The plinth is the flared skirt at the foot of a table automaton's round metal shell, and must hide the edge of the base plate all round. Measured up from the underside of that plate, which is 153.4 mm across, 2 mm thick and 19 mm above the table, a drum of 0.6 mm brass sheet with a bore of 138.4 mm begins at 9.5 mm; plinth and drum become one shell that is lowered over a movement that is stopped where it measures 133.4 mm across. Fingers reach a lever under the rim, so at least 15 mm must stay open above the table, and the shelf allows 180 mm across. It carries only the grip of a hand, in heated rooms, and 300 are needed a year.

The shape is a thin round skirt, and 300 a year pay for a mandrel but hardly for press tools, so I spin it from 0.6 mm brass, which solders well to the drum. From top to foot it only grows wider, so it slips off the mandrel.

The upper part is a spigot of 138.1 mm that reaches 4 mm into the drum, with 0.15 mm all round for solder. Its top corner is rounded to lead it in and turns inward to a lip of 134.4 mm, which stiffens the edge and still passes the movement by 0.5 mm all round.

Below, the sheet flares to a straight skirt, 154 mm inside and 155.2 mm outside. It clears the plate by 0.3 mm and ends 1.5 mm below it, so the plate's edge is hidden and 17.5 mm stays open for fingers. The trimmed lower rim is brushed round at 0.25 mm, since hands touch it.

The model, in OpenSCAD:

```openscad
// Plinth. z = 0 is its lower rim, 1.5 mm below the underside of the base plate.

$fn = 360;

PLINTH_R = 77;
PLINTH_H = 15;
SHELL_T = 0.6;
DRUM_R = 69.2;
SEAM_GAP = 0.15;
ARC_STEPS = 12;  // facets in each rounded corner of the section

function unit(v) = v / norm(v);
function xy(p) = [p[0], p[1]];
function left(v) = [-v[1], v[0]];

// The points of corner p, between a and b, rounded to radius r.
function corner(a, p, b, r) =
    r == 0 ? [p] :
    let (
        u = unit(a - p),
        v = unit(b - p),
        angle = acos(u * v),
        centre = p + unit(u + v) * r / sin(angle / 2),
        start = p + u * r / tan(angle / 2) - centre,
        from = atan2(start[1], start[0]),
        sweep = sign(cross(-u, v)) * (180 - angle)
    )
    [for (i = [0 : ARC_STEPS])
        let (w = from + sweep * i / ARC_STEPS)
        centre + r * [cos(w), sin(w)]];

// A closed outline; the third number rounds that corner.
module outline(points) {
    n = len(points);
    polygon([for (i = [0 : n - 1])
        each corner(xy(points[(i + n - 1) % n]), xy(points[i]),
                    xy(points[(i + 1) % n]), points[i][2])]);
}

// The section of a sheet of thickness t that lies to the left of a bent line.
module strip(points, t) {
    last = len(points) - 1;
    runs = [for (i = [0 : last - 1]) unit(xy(points[i + 1]) - xy(points[i]))];
    far = [for (i = [0 : last])
        let (
            u = runs[max(i - 1, 0)],
            v = runs[min(i, last - 1)],
            p = xy(points[i]) + left(u + v) * t / (1 + u * v)
        )
        [p[0], p[1], points[i][2] - t * sign(cross(u, v))]];
    outline(concat(points, [for (i = [last : -1 : 0]) far[i]]));
}

PLINTH_SPIGOT = DRUM_R - SHELL_T - SEAM_GAP;
RIM_ROUND = 0.25;  // the trimmed lower rim is brushed round
PLINTH_LINE = [
    [67.2, PLINTH_H - SHELL_T, 0],
    [PLINTH_SPIGOT, PLINTH_H - SHELL_T, 1.2],
    [PLINTH_SPIGOT, 8.2, 3.6],
    [PLINTH_R, 5.8, 1.4],
    [PLINTH_R, 0, RIM_ROUND]
];

module plinth() {
    rotate_extrude()
        strip(PLINTH_LINE, SHELL_T);
}

plinth();
```
